Hands must be kept out of a lifting mast, in the gap above its moving carriage. Design the guard. Depth is measured back from the machine's rear wall, height from the floor.

- The mast's two uprights have their outer sides 490 apart and their backs at depth 190. They end at height 965. Each outer side has M6 threads at depth 150, heights 720 and 935.
- The carriage's back is at depth 170. Its top edge travels from height 715 to 965.
- A coupling on the carriage reaches back past depth 200. Its highest point there rises to height 633.
- No gap may open above the lowered carriage.

There is no load but a person leaning on it. It must come off for service. We build 60 machines a year.

A hood round the back of both uprights is enough, since the wall closes the front. One sheet of 3 mm DC01 is laser cut and folded three times: once for a lip at the lower edge, and twice into a U, 496 wide outside and 275 high. It needs no welding.

The lower edge is at height 690. That overlaps the lowered carriage by 25 and stays 57 above the coupling at full lift. But a plain edge does not keep fingers out: it leaves a slot of 23 between the carriage's back and the guard open from below. Fingers can reach up through that over the lowered carriage's top edge, and are drawn in behind the guard when the carriage rises. So the lower edge has a lip, folded forward to depth 176, which leaves 6 to the carriage. A fingertip goes no more than 10 into a slot of 6, and the top edge is 25 up. At 340 wide the lip passes between the uprights, whose inner edges are 350 apart. A notch 5 wide at each end frees its bend.

The lip can't close the ways beside the carriage. That is 324 wide, which leaves 13 to each upright, enough for a thin finger. The carriage plate's designer is asked to make it 340 wide, which leaves 5. The upper edge is level with the uprights; above it nothing closes on a hand.

The back's inner face lies at depth 193, which is 3 behind the uprights and 23 behind the carriage. The inside bend radius is also 3, so the bends do not foul the uprights' corners.

The flanges reach forward to depth 130, 20 past the screws. Four 6.6 mm holes take M6 screws from the sides, where they can be reached with the carriage at any height. The cut outline is broken by 0.3 before folding, because people touch it.

CAD program (CadQuery, mm):

```python
"""Mast guard. The rear wall's back is at y = 555, so depth is y - 555; z is the height from the floor."""

import cadquery as cq

CLEAR = {3: 3.4, 4: 4.5, 5: 5.5, 6: 6.6, 8: 9, 10: 11, 12: 13.5, 14: 15.5, 20: 22}

DEPTH = 555
SKIN = 3
SKIN_BEND = 3
EDGE_BREAK = 0.3  # the cut outline is broken on both faces with a hand beveller, before folding and coating
CHANNEL, CHANNEL_TOP = (190, 70, 20), 965
MAST_X = 245
MAST_GUARD_Y, MAST_GUARD_Z = (685, DEPTH + CHANNEL[0] + SKIN_BEND), (690, CHANNEL_TOP)
MAST_GUARD_LIP = (170, DEPTH + 176)  # half width and front edge: 5 from each upright, and 6 from the carriage, to keep fingers out
MAST_GUARD_BOLTS = [(MAST_GUARD_Y[0] + 20, z) for z in (MAST_GUARD_Z[0] + 30, MAST_GUARD_Z[1] - 30)]

half, (front, back) = MAST_X + SKIN, MAST_GUARD_Y
(lip, lip_front), (low, top) = MAST_GUARD_LIP, MAST_GUARD_Z
relief, root = lip + 5, low + 10  # notches beside the lip free its bend
bend = back - SKIN_BEND  # where the bends into the back begin
flat = MAST_X - SKIN_BEND  # half width of the back between its bends

# back and two sides
guard = (
    cq.Workplane("XY", origin=(0, 0, low))
    .moveTo(half, front)
    .lineTo(half, bend)
    .tangentArcPoint((flat, back + SKIN), relative=False)
    .lineTo(-flat, back + SKIN)
    .tangentArcPoint((-half, bend), relative=False)
    .lineTo(-half, front)
    .lineTo(-MAST_X, front)
    .lineTo(-MAST_X, bend)
    .tangentArcPoint((-flat, back), relative=False)
    .lineTo(flat, back)
    .tangentArcPoint((MAST_X, bend), relative=False)
    .lineTo(MAST_X, front)
    .close()
    .extrude(top - low)
)

notch = (
    cq.Workplane("XY")
    .box(2 * relief, SKIN, root - low, centered=(True, False, False))
    .translate((0, back, low))
)

# lip, folded forward from the back's lower edge
lip_bend = low + SKIN + SKIN_BEND
lip_sheet = (
    cq.Workplane("YZ", origin=(-lip, 0, 0))
    .moveTo(lip_front, low)
    .lineTo(bend, low)
    .tangentArcPoint((back + SKIN, lip_bend), relative=False)
    .lineTo(back + SKIN, root)
    .lineTo(back, root)
    .lineTo(back, lip_bend)
    .tangentArcPoint((bend, low + SKIN), relative=False)
    .lineTo(lip_front, low + SKIN)
    .close()
    .extrude(2 * lip)
)

bolt_holes = (
    cq.Workplane("YZ", origin=(-half, 0, 0))
    .pushPoints(MAST_GUARD_BOLTS)
    .circle(CLEAR[6] / 2)
    .extrude(2 * half)
)

guard = guard.cut(notch).union(lip_sheet).cut(bolt_holes)

# The narrow flat faces are the cut ones; their edges across the sheet stay sharp.
result = (
    guard.faces("%PLANE")
    .filter(lambda f: f.Area() < 2000)
    .edges()
    .filter(lambda e: e.Length() > SKIN + 0.01)
    .chamfer(EDGE_BREAK)
)
```
